- Holds the potentiometer that reads a robot's toe joint, on the inner face of a 6 mm foot plate.
- Datum: the sensor's axis where it meets the foot plate.
- Two countersunk M3 x 16 screws come through the plate, 25 mm apart, on a line 21 mm from the axis and centred on it.
- The sensor's body is 16.5 mm across and 8.5 mm deep, and lies between the plate and its panel. The panel must be 3 mm thick, for an M7 bush and a locating tab 7.8 mm from the axis. Seen from the shaft's end, with the screws at the top, the tab is straight to the right of the axis.
- Its solder lugs reach 17.5 mm from the axis, away from the screws, and need a free way out.
- Light belt pull on the shaft.
- 2 a year.

The body needs 8.5 mm under the panel, so the panel stands 9 mm off the plate. Since the screws are all on one side, the bracket is a shelf: a foot 34 mm long and 9 mm wide carries a 3 mm panel that reaches out over the sensor. The other three sides stay open, so the lugs and their lead come out freely.

The foot runs up through the panel, which makes 12 mm of height for the M3 threads; the screws use 10 mm of it. The panel is 26.8 mm wide across the sensor's axis and widens to 34 mm at the foot, with a 7.3 mm hole for the bush and a 3.1 mm hole for the tab, which keeps the body from turning with the belt.

I mill it from one piece of aluminium. A bent sheet would need a flange for the threads, and for two a year one block on the mill is simpler.

CAD program (CadQuery, mm):

```python
"""Toe pot bracket."""

import cadquery as cq

POT_HOLE = 7.3
POT_TAB = 7.8
POT_PANEL = 3
BRACKET_SCREWS, BRACKET_R, BRACKET_END = 25, 11, 4.5
LOW_BRACKET = 9
TOE_POT_OFFSET = 21

height = LOW_BRACKET
offset = TOE_POT_OFFSET

x, r = BRACKET_SCREWS / 2, BRACKET_END
points = [(-BRACKET_R, -BRACKET_R), (BRACKET_R, -BRACKET_R), (x + r, offset - r), (x + r, offset + r),
          (-x - r, offset + r), (-x - r, offset - r)]
part = (
    cq.Workplane("XY")
    .polyline(points)
    .close()
    .extrude(height + POT_PANEL)
    .edges("|Z and (<X or >X)")
    .fillet(4)
    .edges("|Z and <Y")
    .fillet(10)
)

gap = cq.Workplane("XY").box(4 * x, offset - r + 2 * x, height, centered=(True, False, False)).translate((0, -2 * x, 0))
part = part.cut(gap)

# Bush and locating tab of a 16 mm potentiometer
top = cq.Workplane("XY", origin=(0, 0, height + POT_PANEL))
part = part.cut(top.circle(POT_HOLE / 2).extrude(-POT_PANEL))
part = part.cut(top.center(POT_TAB, 0).circle(3.1 / 2).extrude(-POT_PANEL))

screws = cq.Workplane("XY").pushPoints([(-x, offset), (x, offset)]).circle(3 / 2).extrude(height + POT_PANEL)
result = part.cut(screws)
```
